Two side plates hold a crimping head's jaws together; this is the left one. Coordinates are mm back and up from the jaw pivot.

- Pivot: a 12 mm pin, pressed in; its full diameter ends 0.5 short of the plate's outer face.
- Fitted studs: 10 mm at (0.5, −25), 8 mm at (56.5, −30.5), 5 mm at (64, 30) and (62.5, −15.5). Their full diameters end 0.8 short of the outer face. The 5 mm pair alone locates the head; its frame starts 73.5 back.
- Load: the jaws force pivot and 10 mm stud apart with 23.6 kN, or about 40 on a wrong lug near the dies' rear end.
- Dies: end at −13.5. Wires enter sideways in front of that.
- Guard: turns by hand on a 4 mm pin at (8, 38), flattened to 3.2; shut, it rests at (−11.5, −34).
- Head cover: M3 at (57.5, 13) and (13.5, −1.5); 13 mm opening at (11.5, 15.5); inner top 41.6 up.
- Switch carrier: M2 at (33, 31.8) and (33, 37).
- 1,500 a year.

The crimp force closes through this plate. A wrong lug near the dies' rear end pushes pivot and 10 mm stud apart with about 40 kN, half of it here. Of the 4 mm of thickness, the stud bears on 3.2 and the pivot pin on 3.5. That is 20,000 / (10 × 3.2) = 625 N/mm² on the stud's hole and 20,000 / (12 × 3.5) = 476 on the pivot's. Soft steel would let the holes stretch, so I use 42CrMo4. It is laser-cut, drilled and tapped, then hardened and ground flat, because the jaws work against its face. Hardening shifts the holes a little, so those for the pivot, the studs and the guard pin are drilled undersize and ground to their fits last.

The front edge stands 11.5 mm ahead of the pivot. That is 2 mm behind the dies, so the plate is out of the wire's way, and the guard rests on it. The rear edge stops at 73 mm, 0.5 mm short of the frame, so only the two 5 mm studs locate the head.

The plate's top is at 40 mm, just 2 mm above the guard pin's centre. A full bore would leave a feather edge there. The bearing is therefore open at the top by 3 mm, too narrow for the pin to escape, even across its flat.

CAD program (CadQuery, mm):

```python
"""Side plate left."""

import cadquery as cq

PLATE_T = 4
PLATE_FRONT, PLATE_BACK, PLATE_BOTTOM, PLATE_TOP = -11.5, 73, -39, 40
PIVOT_D = 12
RUN = 0.06
MAIN_STUD, REAR_STUD, MOUNT_STUDS = (0.5, -25), (56.5, -30.5), [(64, 30), (62.5, -15.5)]
STUD_BODY = {8: 10, 6: 8, 4: 5}  # thread: fitted body
PIN_MOUTH = 3
TRIM_SCREWS = [(57.5, 13), (13.5, -1.5)]
TRIM_HOLE_AT = (11.5, 15.5)
TRIM_WINDOW_D = 12.5
GUARD_PIVOT = (8, 38)
GUARD_PIN_D = 4
CARRIER_SCREWS = [(33, 31.8), (33, 37)]


def outline(points):
    """A polygon of (x, y) or (x, y, corner radius)."""
    corners = [p[:2] for p in points]
    shape = cq.Sketch().polygon([*corners, corners[0]])
    for p in points:
        if len(p) > 2:
            shape = shape.vertices(cq.selectors.NearestToPointSelector((p[0], p[1], 0))).fillet(p[2]).reset()
    return shape


def side_plate(notch, *more_holes):
    """The guard pin runs in a ground bearing that is open to its top edge."""
    step = GUARD_PIVOT[0] - GUARD_PIN_D
    profile = outline([(PLATE_FRONT, PLATE_BOTTOM, 3), (PLATE_BACK, PLATE_BOTTOM), (PLATE_BACK, PLATE_TOP), *notch,
                       (step, PLATE_TOP, 2), (step - 2, PLATE_TOP - 1, 2), (-1.5, PLATE_TOP - 1, 2), (PLATE_FRONT, -2, 10)])
    plate = cq.Workplane("XY").placeSketch(profile).extrude(PLATE_T / 2, both=True)
    holes = [([(0, 0)], PIVOT_D), ([MAIN_STUD], STUD_BODY[8]), ([REAR_STUD], STUD_BODY[6]), (MOUNT_STUDS, STUD_BODY[4]),
             (TRIM_SCREWS, 3), ([TRIM_HOLE_AT], TRIM_WINDOW_D), ([GUARD_PIVOT], GUARD_PIN_D + RUN)]
    for places, d in (*holes, *more_holes):
        plate = plate.cut(cq.Workplane("XY").pushPoints(places).circle(d / 2).extrude(PLATE_T, both=True))
    mouth = (
        cq.Workplane("XY")
        .center(GUARD_PIVOT[0], GUARD_PIVOT[1] + GUARD_PIN_D / 2)
        .rect(PIN_MOUTH, GUARD_PIN_D)
        .extrude(PLATE_T, both=True)
    )
    return plate.cut(mouth)


result = side_plate([], (CARRIER_SCREWS, 2))
```
